In a touch-scanning head, a thin brass reed vibrates and a steel needle hangs from it; this part joins the two. The reed is 0.8 mm thick with a 2.6 mm hole, and its underside is the datum. The needle is 1 mm in diameter and 72 mm long, and its upper end must come level with that underside, because this sets the tip's height. About 10 mm is free below the reed. A ceramic disc on top begins 4 mm from the hole's centre. The joint must carry vibration without rattling and add little mass. Loads are only the light touches of the needle. The reed can be soldered, the needle bonded. Plan for 2,000 a year.

Any looseness here would damp the ringing that the head listens to, so both joints must be solid. Brass C360 solders well to a brass reed and turns easily at this size, complete from bar.

The body is 4 mm in diameter and 4 mm long. A 2.5 mm spigot centres it in the reed's hole with 0.05 mm of play at the radius. The shoulder round it gives solder a ring about 0.7 mm wide. The spigot is 1.5 mm long with a chamfered end, so it shows 0.7 mm above the reed and stays clear of the disc.

The needle's hole is 1.05 mm and 4 mm deep from below. It ends level with the shoulder, apart from the drill's point, so pushing the needle home sets the tip's height without a gauge.

The 0.05 mm of play over 4 mm could lean the tip by almost 0.9 mm. The needle therefore has to be held straight while the adhesive sets.

CAD program (build123d, mm):

```python
"""Stylus mount."""

from build123d import *

NEEDLE_D = 1
MOUNT_L = 4
X, Y, Z = Vector(1, 0, 0), Vector(0, 1, 0), Vector(0, 0, 1)


def frame(origin, z_dir, x_dir=None):
    """A place given by its origin and its axes."""
    return Plane(origin, x_dir or (Y if abs(Vector(z_dir).X) > 0.9 else X), z_dir).location


def point(place, x=0, y=0, z=0):
    return (place * Pos(x, y, z)).position


def way(place, direction):
    return point(place, *direction) - place.position


def outline(points, radius=0):
    with BuildSketch() as sketch:
        Polygon(*points, align=None)
        if radius:
            fillet(sketch.vertices(), radius)
    return sketch.sketch


def turned(profile, mode=Mode.ADD, place=Location()):
    """Revolves a list of (radius, z) about the z of a place."""
    revolve(place * (Plane.XZ * outline(profile).face()), Axis(place.position, way(place, Z)), mode=mode)


def blind_hole(at, direction, d, deep):
    """It ends in the drill's point."""
    turned([(0, 0), (d / 2, 0), (d / 2, deep), (0, deep + 0.3 * d)], Mode.SUBTRACT, frame(at, direction))


MOUNT_PROFILE = [(0, -MOUNT_L), (2, -MOUNT_L), (2, 0), (1.25, 0), (1.25, 1.2), (0.95, 1.5), (0, 1.5)]

with BuildPart() as mount:
    turned(MOUNT_PROFILE)
    blind_hole((0, 0, -MOUNT_L), Z, NEEDLE_D + 0.05, MOUNT_L)

result = mount.part
```
